This part hangs a rack drive under the edge of a robot carriage. Datum: x = 0 on the rack's pitch line, positive away from it; y = 0 on the gearbox axis, positive toward the carriage; z = 0 on the carriage plate's underside.

- Plate: covers y > 96. M16 screws from above at x −18 and 122, y 116 and 236; 12 mm dowels at (−24, 146) and (128, 206).
- Gearbox: axis at x 50.9, 140 body, seat at z −157, 90 pilot pointing down, four M10 on 116. Its pinion starts at z −190.
- Lubricating wheel: M10 at (38.2, 125) in a face at z −175.
- Cable chain: face at y 258, M8 at x 46 and 106, z −118. Its cables enter at x 76, z −46 and leave upward at (52, 200).
- Motor hood: over faces at x −40 and 144, M6 at y ±62, z −14.

Pinion load at z −209: 10 kN along y and 3.5 kN along z, both reversing, and 3.9 kN along x, always away from the rack. 300 a year.

The gearbox hangs beside the plate, not under it, so the part has to carry the pinion's force back to four screws. I make it an open-topped box, 184 × 350 and 175 high, whose walls resist bending and twisting together. Sand-cast ductile iron gives floor, walls and bosses in one piece.

The walls are 12 mm at the top and 15 at the floor, which is the mould's draft. The floor is 21 thick, milled to 18 under the gearbox and bored 90 for its pilot. The M10 screws come from below into the gearbox, with their heads sunk 3.

The 10 kN act 209 mm below the plate, and the 3.5 kN along z act 176 mm from the middle of the screws, which together makes 2.7 kNm. Over the 120 mm between the screw rows that is 23 kN, shared by two M16. Their bosses stand on the floor, 34 to 40 across. Two reamed dowel holes fix the mesh with the rack.

A window of 62 × 68 in the end wall lets the cables in, and the open top lets them out upward.

The model, in CadQuery:

```python
"""Drive bracket. The brief's datum lies at x 500, y -678, z 360 here; the axes point the same way."""

import math
import cadquery as cq

BASE_HEIGHT = 400
STOCK = 3  # on cast faces that are machined
LEAD_IN = 1
PITCH = {8: 1.25, 16: 2}
CLEAR = {10: 11}


def grid(firsts, seconds):
    return [(a, b) for a in firsts for b in seconds]


def level(z, at=(0, 0)):
    return cq.Workplane("XY", origin=(*at, z))


def tap_drill(d, depth):
    """Diameter and depth of the hole under a thread."""
    return d - PITCH[d], depth + 2 * PITCH[d]


def reamer_drill(d, depth):
    return round(d - 0.3, 2), depth + 1


def pitch_circle(teeth):
    return RACK_PITCH * teeth / math.pi


MODULE = 1000
RACK_LINE = 500
RACK_TEETH = 75  # the standard helical rack: at 19.53 degrees, module 4 gives just 75 teeth to a length of 1 m, with a screw every 125
RACK_PITCH = MODULE / RACK_TEETH
TRACK_GEAR, FELT_GEAR = 24, 18  # teeth
DRIVE_AT = (RACK_LINE + pitch_circle(TRACK_GEAR) / 2, -678)
FELT_AT = (RACK_LINE + pitch_circle(FELT_GEAR) / 2, DRIVE_AT[1] + 125)
TABLE_UNDER = BASE_HEIGHT - 40
DRIVE_SCREWS, DRIVE_DOWELS, TABLE_DOWEL = grid((482, 622), (-562, -442)), [(476, -532), (628, -472)], (12, 60)

TOWER = (460, 644, -770, -586)
DRIVE_FRONT = -420
DRIVE_UNDER = 185
DRIVE_FLOOR = 203
GEARBOX_PILOT = 90
GEARBOX_CIRCLE = 116
CHAIN_X = 576
CHAIN_LOW = 44
CHAIN_RADIUS = 135
CHAIN_HIGH = 42
CHAIN_TOP = CHAIN_LOW + 2 * CHAIN_RADIUS
TOW_SEAT = CHAIN_TOP - CHAIN_HIGH
TOW_SCREWS = grid([TOW_SEAT - 30], (CHAIN_X - 30, CHAIN_X + 30))  # (z, x)
HOOD_SCREWS = grid((-740, -616), [TABLE_UNDER - 14])  # (y, z)

WIDTH, LENGTH = TOWER[1] - TOWER[0], DRIVE_FRONT - TOWER[2]
MIDDLE = ((TOWER[0] + TOWER[1]) / 2, (TOWER[2] + DRIVE_FRONT) / 2)


def drive_bracket_casting():
    bracket = level(DRIVE_UNDER, MIDDLE).rect(WIDTH, LENGTH).extrude(TABLE_UNDER - DRIVE_UNDER).edges("|Z").fillet(6)

    # the pocket, drafted by 3 over its height
    pocket_floor = DRIVE_FLOOR + STOCK
    pocket_height = TABLE_UNDER + STOCK - pocket_floor
    lower = cq.Sketch().rect(WIDTH - 30, LENGTH - 30).vertices().fillet(11)
    upper = cq.Sketch().rect(WIDTH - 24, LENGTH - 24).vertices().fillet(14)
    pocket = (
        level(pocket_floor, MIDDLE)
        .placeSketch(lower, upper.moved(cq.Location((0, 0, pocket_height))))
        .loft(ruled=True)
    )
    bracket = bracket.cut(pocket)

    # bosses for the screws and dowels
    boss_draft = math.degrees(math.atan2((40 - 34) / 2, TABLE_UNDER + STOCK - DRIVE_FLOOR))
    screw_bosses = level(DRIVE_FLOOR).pushPoints(DRIVE_SCREWS).circle(40 / 2).extrude(TABLE_UNDER - DRIVE_FLOOR, taper=boss_draft)
    dowel_bosses = level(TABLE_UNDER - 36).pushPoints(DRIVE_DOWELS).circle(24 / 2).extrude(36)
    bracket = bracket.union(screw_bosses).union(dowel_bosses)

    # the chain's window in the front wall
    window = (
        cq.Workplane("XZ", origin=(CHAIN_X - 5, DRIVE_FRONT, CHAIN_TOP))
        .rect(62, 68)
        .extrude(20)
        .edges("|Y")
        .fillet(14)
    )
    return bracket.cut(window)


piece = drive_bracket_casting()

# gearbox seat and pilot
piece = (
    piece.copyWorkplane(level(DRIVE_FLOOR, DRIVE_AT))
    .circle(146 / 2)
    .cutBlind(STOCK + 1)
    .copyWorkplane(level(DRIVE_UNDER, DRIVE_AT))
    .circle(GEARBOX_PILOT / 2)
    .cutBlind(DRIVE_FLOOR + STOCK + 1 - DRIVE_UNDER)
    .faces("<Z")
    .edges(cq.selectors.RadiusNthSelector(-1))
    .chamfer(LEAD_IN)
)

# holes in the top face
screw_core, screw_drilled = tap_drill(16, 31)
dowel_depth = TABLE_DOWEL[1] - (BASE_HEIGHT - TABLE_UNDER) + 2
dowel_core, dowel_drilled = reamer_drill(TABLE_DOWEL[0], dowel_depth)
piece = (
    piece.copyWorkplane(level(TABLE_UNDER))
    .pushPoints(DRIVE_SCREWS)
    .cboreHole(screw_core, 16, 31, screw_drilled)
    .copyWorkplane(level(TABLE_UNDER))
    .pushPoints(DRIVE_DOWELS)
    .cboreHole(dowel_core, TABLE_DOWEL[0], dowel_depth, dowel_drilled)
)

# holes through the floor, from below
piece = (
    piece.copyWorkplane(level(DRIVE_UNDER, DRIVE_AT))
    .polarArray(GEARBOX_CIRCLE / 2, 45, 360, 4)
    .circle(CLEAR[10] / 2)
    .cutBlind(24)
    .copyWorkplane(level(DRIVE_UNDER, DRIVE_AT))
    .polarArray(GEARBOX_CIRCLE / 2, 45, 360, 4)
    .circle(18 / 2)
    .cutBlind(3)
    .copyWorkplane(level(DRIVE_UNDER))
    .pushPoints([FELT_AT])
    .circle(10 / 2)
    .cutBlind(25)
    .copyWorkplane(level(DRIVE_UNDER))
    .pushPoints(grid((488, 616), (-742, -502)))
    .circle(9 / 2)
    .cutBlind(25)
)

# tow screws in the front, hood screws through both sides
tow_core, tow_drilled = tap_drill(8, 20)
piece = (
    piece.copyWorkplane(cq.Workplane("ZX", origin=(0, DRIVE_FRONT, 0)))
    .pushPoints(TOW_SCREWS)
    .cboreHole(tow_core, 8, 20, tow_drilled)
    .copyWorkplane(cq.Workplane("YZ", origin=(TOWER[1], 0, 0)))
    .pushPoints(HOOD_SCREWS)
    .hole(6)
)

result = piece
```
